Three 5.3 kg servo motors hang on the back of a robot's elbow gearbox, and one part carries them and closes the grease in; 1,500 are needed a year. Seen from the gearbox, with angles anticlockwise, one motor lies on the main axis and the others 92 mm from it at 65° and 155°; each has a 90 mm square case, an 80 mm pilot 4 mm high and four M6 screws on a 100 mm circle, and the outer two carry 56 mm pinions that must come out with their motors. The gearbox face has M8 threads at radius 87 mm (15°, 205°, 260°, 320°), 123 mm (110°) and 148 mm (65°, 155°), and 6 mm pins at radius 87 mm (228°, 335°); a hub on the main axis turns in a 35 x 47 x 7 mm bearing that the same part holds, and each motor's torque peaks at about 7 N·m.

Everything here is a position: three motor pilots, one bearing and two pins must agree, or the gears mesh badly. A flat plate milled from 6061-T6 gives that from two sides, with no casting to pay for.

It is 20 mm thick. On the main axis that holds the motor's 5 mm pilot recess behind and the 7 mm bearing seat in front, with an 8 mm shoulder between them. The M6 motor holes are blind and end about 1.5 mm short of the gearbox side, so grease cannot leak along the threads.

The outer motors have 60 mm openings, 2 mm clear of the pinions all round. All three screw patterns are turned 65°, square to the lines between the motors, so the square cases stand side by side with 2 mm between them. The outline is a belt round three circles, of 99 and twice 67 mm radius. A plugged drain lets old grease out.

The part in FreeCAD (millimetres):

```python
"""Motor plate. The main axis runs along x at y = 0, z = 170; the gearbox lies toward +x, and its face is x = -45. Angles run from +y toward +z."""

import math
import FreeCAD as App
import Part
from FreeCAD import Vector

ELBOW_RISE = 170
X = Vector(1, 0, 0)
CENTRE = (0, 0)
J4_AXIS = (0, ELBOW_RISE)
PITCH = {3: 0.5, 4: 0.7, 5: 0.8, 6: 1, 8: 1.25, 10: 1.5, 12: 1.75, 16: 2}
CLEAR = {3: 3.4, 4: 4.5, 5: 5.5, 6: 6.6, 8: 9, 10: 11, 12: 13.5, 16: 17.5}
LEAD = 0.5  # lead-in chamfer


def sin(degrees):
    return math.sin(math.radians(degrees))


def cos(degrees):
    return math.cos(math.radians(degrees))


def polar(radius, angle, centre=CENTRE):
    return centre[0] + radius * cos(angle), centre[1] + radius * sin(angle)


def ring(diameter, count, centre=CENTRE, start=None):
    """A bolt circle; without a start it straddles the first axis."""
    start = 180 / count if start is None else start
    return [polar(diameter / 2, start + 360 * k / count, centre) for k in range(count)]


def belt(circles, at):
    """The outline of a belt drawn anticlockwise round the circles."""
    pairs = list(zip(circles, circles[1:] + circles[:1]))
    normals = [math.degrees(math.atan2(b[1] - a[1], b[0] - a[0]) - math.acos((a[2] - b[2]) / math.dist(a[:2], b[:2]))) for a, b in pairs]
    edges = []
    for k, (a, b) in enumerate(pairs):
        wrap = (normals[k] - normals[k - 1]) % 360
        edges.append(Part.Arc(*(Vector(at, *polar(a[2], normals[k - 1] + wrap * f, a)) for f in (0, 0.5, 1))).toShape())
        edges.append(Part.LineSegment(Vector(at, *polar(a[2], normals[k], a)), Vector(at, *polar(b[2], normals[k], b))).toShape())
    return Part.Face(Part.Wire(edges))


def drill_size(d, less):
    return round(d + 0.01 - less, 1)


def bored(way, at, spots, d, depth, lead=LEAD):
    solids = [Part.makeCylinder(d / 2, depth, Vector(at, *spot), way * -1) for spot in spots]
    if lead:
        solids += [Part.makeCone(d / 2 + lead, d / 2, lead, Vector(at, *spot), way * -1) for spot in spots]
    return solids


def drilled(way, at, spots, d, depth):
    tips = [Part.makeCone(d / 2, 0, 0.3 * d, Vector(at, *spot) - way * depth, way * -1) for spot in spots]
    return bored(way, at, spots, d, depth, 0) + tips


def reamed(way, at, spots, d, depth, spare=2):  # spare: how much deeper the drill goes
    return drilled(way, at, spots, drill_size(d, 0.2), depth + spare) + bored(way, at, spots, d, depth, 0)


def tapped(way, at, spots, d, depth):
    return drilled(way, at, spots, drill_size(d, PITCH[d]), depth + 3 * PITCH[d]) + bored(way, at, spots, d, depth, 0)


def through(spots, thread, way, at, depth):
    """Clearance holes over a tapped pattern."""
    return drilled(way, at, spots, CLEAR[thread], depth + 1)


SMALL = {"pilot": 80, "pcd": 100, "bolt": 6}
BEARINGS = {"608": (8, 22, 7), "6702": (15, 21, 4), "6801": (12, 21, 5), "6802": (15, 24, 5), "6804": (20, 32, 7), "6807": (35, 47, 7), "6811": (55, 72, 9),
            "6820": (100, 125, 13), "6901": (12, 24, 6), "6905": (25, 42, 9), "6906": (30, 47, 9), "6909": (45, 68, 12)}
PRESS = 0.01  # comes off the seat of an outer ring (K7), and onto the journal of an inner ring that no screw or nut clamps (k6)
SEAT = {number: outside - PRESS for number, (_, outside, _) in BEARINGS.items()}


def motor_bolts(motor, way, at, depth, centre=CENTRE, turn=0):
    return tapped(way, at, ring(motor["pcd"], 4, centre, 45 + turn), motor["bolt"], depth)


def grease_way(way, at, spots, thread, length):
    """The drilling behind a grease nipple or plug."""
    return drilled(way, at, spots, drill_size(thread, PITCH[thread]), length)


WRIST_MODULE, WRIST_PINION_TEETH, WRIST_WHEEL_TEETH = 2, 26, 66
MOTOR_OFFSET = WRIST_MODULE * (WRIST_PINION_TEETH + WRIST_WHEEL_TEETH) / 2
J4_MOTOR_ANGLE, J5_MOTOR_ANGLE = 155, 65
J4_MOTOR, J5_MOTOR = polar(MOTOR_OFFSET, J4_MOTOR_ANGLE, J4_AXIS), polar(MOTOR_OFFSET, J5_MOTOR_ANGLE, J4_AXIS)
GEARBOX_BACK = -45
GEARBOX = [(*J4_AXIS, 99), (*J5_MOTOR, 67), (*J4_MOTOR, 67)]
PLATE_BOLTS = [*(polar(87, a, J4_AXIS) for a in (205, 260, 320, 15)), polar(123, 110, J4_AXIS),
               polar(56, J4_MOTOR_ANGLE, J4_MOTOR), polar(56, J5_MOTOR_ANGLE, J5_MOTOR)]
PLATE_DOWELS = [polar(87, a, J4_AXIS) for a in (228, 335)]
MOTOR_PLATE_BACK = GEARBOX_BACK - 20
WRIST_MOTORS = [J4_MOTOR, J5_MOTOR, J4_AXIS]
GEARBOX_DRAIN = [polar(70, J5_MOTOR_ANGLE - 90, J4_AXIS)]
MOTOR_PLATE_CUTS = [
    *bored(X, GEARBOX_BACK, [J4_AXIS], SEAT["6807"], BEARINGS["6807"][2]),
    *bored(X, GEARBOX_BACK - 7, [J4_AXIS], 42, 9, 0),
    *bored(X, GEARBOX_BACK, WRIST_MOTORS[:2], 60, 16, 0),
    *through(PLATE_BOLTS, 8, X, GEARBOX_BACK, 20),
    *reamed(X, GEARBOX_BACK, PLATE_DOWELS, 6, 11),
    *bored(X * -1, MOTOR_PLATE_BACK, WRIST_MOTORS, SMALL["pilot"], 5),
    *(solid for centre in WRIST_MOTORS for solid in motor_bolts(SMALL, X * -1, MOTOR_PLATE_BACK, 14, centre, J5_MOTOR_ANGLE)),
    *grease_way(X * -1, MOTOR_PLATE_BACK, GEARBOX_DRAIN, 6, 21),
    *tapped(X * -1, MOTOR_PLATE_BACK, GEARBOX_DRAIN, 6, 10),
]

plate = belt(GEARBOX, MOTOR_PLATE_BACK).extrude(X * (GEARBOX_BACK - MOTOR_PLATE_BACK))
plate = plate.cut(MOTOR_PLATE_CUTS)

result = plate.removeSplitter()
Part.show(result)
```
